Two battery packs ride on top of a drone's plastic spray tank. Design the tray between them.

Origin: on the tank's flat top, below the drone's centre; y is forward. Each pack is 84 mm wide, 205 long and weighs 1.95 kg, with its centre at x = ±43, y = -25. It lies on a 1 mm rubber pad that is glued to the tray. Two 20 mm straps cross under the tray at y = -74 and 34, in channels in the tank, and rise at x = ±85.

The tank offers three M4 threads, at (±40, 88) and (0, -146). It shrinks unevenly, so they may be 1 mm out sideways and 3 mm fore and aft. The packs' small plugs rest on the tank at (±39, -165) and need 12 mm round their centres. The filler cap begins at y = 149, and the tank's flat top ends at y = -180.

A rough landing presses with three times the packs' weight. Mass matters, and spray gets in. One per machine, 2,000 a year.

The tank's top carries the weight, 3 x 38 = 115 N in a rough landing. The tray only has to stay flat and hold the straps in place, so it is a flat sheet: 5052-H32, 1.5 mm, laser cut and anodised.

It is 170 mm wide, so that the straps rise right at its edges. Behind the packs it narrows to a tongue about 40 mm wide, which passes between the two plugs to the rear thread.

Left square from the laser, the long sides would chafe the straps where these bend upward. So the whole outline is rounded to 0.5 mm on both faces, and the edges of the slots and holes are deburred, before the sheet is anodised. The pads keep the packs off the slots' edges.

For the tank's shrinkage the front holes are 7 mm, which allows 1.5 mm all round an M4 screw. The tongue has a slot 7 x 13 mm, which allows 4.5 mm fore and aft. All three need large washers.

Twenty slanted slots under the packs, 62 x 7 mm each, take out 20 x 424 x 1.5 = 12,700 mm³, or 34 g. The bridges between them are 7.5 mm wide.

The part in build123d (millimetres):

```python
"""Battery tray."""

from build123d import *

CUT = Mode.SUBTRACT
WIDE_HOLE = 7
TRAY_T, TRAY_SCREWS, TONGUE_SCREW, TONGUE_SLOT = 1.5, [(-40, 88), (40, 88)], (0, -146), 13
TRAY_HALF = [(20, -170), (22, -136), (38, -119), (85, -119), (85, 99)]
BATTERY_X = 43
BATTERY_Y = -25
EDGE_R = 0.5


def mirrored(half):
    return half + [(-x, y) for x, y in reversed(half)]


def outline(points, inset=0, radius=0):
    with BuildSketch() as shape:
        Polygon(*points, align=None)
        if inset:
            offset(amount=-inset, kind=Kind.INTERSECTION)
        if radius:
            fillet(shape.vertices(), radius)
    return shape.sketch


def tray_blank():
    with BuildSketch() as blank:
        add(outline(mirrored(TRAY_HALF), radius=5))
        with Locations(TRAY_SCREWS):
            Circle(WIDE_HOLE / 2, mode=CUT)
        with Locations(TONGUE_SCREW):
            SlotOverall(TONGUE_SLOT, WIDE_HOLE, rotation=90, mode=CUT)
        for side in (1, -1):
            with Locations([(side * BATTERY_X, BATTERY_Y + y) for y in range(-64, 81, 16)]):
                SlotOverall(62, 7, rotation=side * 25, mode=CUT)
    return blank.sketch


blank = tray_blank()
thickness = TRAY_T

with BuildPart() as sheet:
    extrude(blank, thickness)
    # The outline is rounded on both faces, since the straps bend round it; slots and holes are only deburred
    fillet([edge for face in sheet.faces().filter_by(Axis.Z) for edge in face.outer_wire().edges()], EDGE_R)

result = sheet.part
```
